Cover the mechanism of an outdoor camera head, between its two end cheeks.

Datum: the tilt axis at the head's middle, x across. Each cheek has a flange with its inner face at x ±78: round, 150 across, narrowing below to a neck 117 wide that ends 113 under the axis. Inside it a boss of the same outline, 3.2 smaller all round, reaches in to ±72. A 3 mm foam gasket lies on each flange and should be squeezed to 2.

At the bottom is a floor with foam on its front and rear edges, squeezed to 2 at 55.6 from the axis. M4 threads wait behind the cover: front x ±17, 86 below the axis; rear x ±55, 107 below.

A 92 mm wide circuit board, which lies level from x -68 to 24 with its top 45 above the axis, must come out at the back without dismantling the head. Its curved cover has four M3 screws at x ±64, 14° below and 30° above level. Rain, sun; 100 a year.

The section is the same from cheek to cheek, so one sheet can make drum and neck together, open only at the bottom. I laser cut it from 5052-H32, bend the skirts and roll the drum. There is no seam on top for rain to find.

It is 3 mm thick, which fits between boss and flange edge with 0.2 mm of play and gives the service cover's M3 threads six turns. The length is 152 mm, so each end stops 2 mm from its flange and squeezes the gasket as asked.

The skirts spring over the floor's foam, and their four M4 screws draw them in. At the back, an opening 104 mm wide, from 19° below to 35° above level, passes the 92 mm board edge on, once it is unscrewed, lowered by 5 mm and moved 22 mm towards +x, to the middle. Its corners are rounded by 6 mm, and the cover's screws lie outside it.

The part in FreeCAD (millimetres):

```python
"""Hood. Rolled sheet that slides onto the cheeks' bosses. Its skirts are sprung over the floor's gaskets and drawn in by their screws."""

import math
import FreeCAD as App
import Part
from FreeCAD import Vector

CLEAR = {3: 3.4, 4: 4.5, 5: 5.5, 6: 6.6, 8: 9}
HEAD_SQUEEZED = 2
NECK_Z, HEAD_FLOOR_T = 67, 12
HOOD_SCREW_X, HOOD_SCREW_Z = 17, 94
TILT_Z = 180
DRUM_D, DRUM_HALF, HOOD_T, HOOD_FLARE, HOOD_FLAT = 150, 84, 3, 35, 4
CHEEK_T = 12
CHEEK_BOSS = 6
CHEEK_X = DRUM_HALF - CHEEK_T
HOOD_HALF = CHEEK_X + CHEEK_BOSS - HEAD_SQUEEZED
SERVICE_OPENING = (52, -19, 35)
SERVICE_SCREWS = [(x, angle) for x in (-64, 64) for angle in (-14, 30)]
NECK_HALF = ((DRUM_D / 2 + HOOD_T) * math.cos(math.radians(HOOD_FLARE)) - HOOD_FLAT * math.sin(math.radians(HOOD_FLARE)) - HOOD_T)
FORE = Vector(0, -1, 0)
AFT = Vector(0, 1, 0)


def rod(points, way, d, length):
    return [Part.makeCylinder(d / 2, length, Vector(*p), way) for p in points]


FLOOR_HALF = NECK_HALF - HOOD_T - HEAD_SQUEEZED
BACK_SCREWS = [(x, FLOOR_HALF, HEAD_FLOOR_T / 2) for x in (-55, 55)]
NECK_DROP = TILT_Z - NECK_Z


def keyhole(inset):
    """The outline of drum and neck, so far under the hood's outside; x is across the head's depth, y up from the tilt axis."""
    a, r = math.radians(HOOD_FLARE), DRUM_D / 2 - inset
    bend = HOOD_T + inset
    drum = Vector(r * math.cos(a), -r * math.sin(a), 0)
    flat = drum - Vector(math.sin(a), math.cos(a), 0) * HOOD_FLAT
    neck = Vector(NECK_HALF - inset, flat.y - bend * math.sin(a), 0)
    middle = neck + Vector(1 - math.cos(a / 2), math.sin(a / 2), 0) * bend
    foot = Vector(neck.x, -NECK_DROP, 0)

    def other(p):
        return Vector(-p.x, p.y, 0)

    curves = [
        Part.LineSegment(drum, flat),
        Part.Arc(flat, middle, neck),
        Part.LineSegment(neck, foot),
        Part.LineSegment(foot, other(foot)),
        Part.LineSegment(other(foot), other(neck)),
        Part.Arc(other(neck), other(middle), other(flat)),
        Part.LineSegment(other(flat), other(drum)),
        Part.Arc(other(drum), Vector(0, r, 0), drum),
    ]
    return Part.Face(Part.Wire([curve.toShape() for curve in curves]))


def keyhole_block(inset):
    """The keyhole, stood up across the tilt axis and drawn out to the hood's width."""
    face = keyhole(inset)
    face.Placement = App.Placement(Vector(-HOOD_HALF, 0, 0), App.Rotation(Vector(1, 1, 1), 120))
    return face.extrude(Vector(2 * HOOD_HALF, 0, 0))


def drum_patch(size, r, t, corner):
    """A piece of a tube round the tilt axis, from the radius r outward; size is its half width and two angles."""
    half, low, high = size
    profile = Part.makePlane(2 * half, t, Vector(-half, r, 0))
    profile.rotate(Vector(0, 0, 0), Vector(1, 0, 0), low)
    patch = profile.revolve(Vector(0, 0, 0), Vector(1, 0, 0), high - low)
    return patch.makeFillet(corner, [edge for edge in patch.Edges if abs(edge.Length - t) < 0.01])


def service_holes(d):
    holes = []
    for x, angle in SERVICE_SCREWS:
        turn = App.Rotation(Vector(1, 0, 0), angle)
        place = turn.multVec(Vector(x, DRUM_D / 2 - HOOD_T - 1, 0))
        holes += rod([place], turn.multVec(AFT), d, 10)
    return holes


def service_opening():
    return drum_patch(SERVICE_OPENING, DRUM_D / 2 - HOOD_T - 1, 8, 6)


opening = service_opening()
hood = keyhole_block(0).cut(keyhole_block(HOOD_T))
hood = hood.cut(opening)
holes = service_holes(3)
holes += rod([(s * HOOD_SCREW_X, -NECK_HALF, HOOD_SCREW_Z - TILT_Z) for s in (1, -1)], AFT, CLEAR[4], HOOD_T)
holes += rod([(x, NECK_HALF, z - NECK_DROP) for x, _, z in BACK_SCREWS], FORE, CLEAR[4], HOOD_T)
for hole in holes:
    hood = hood.cut(hole)

result = hood
Part.show(result)
```
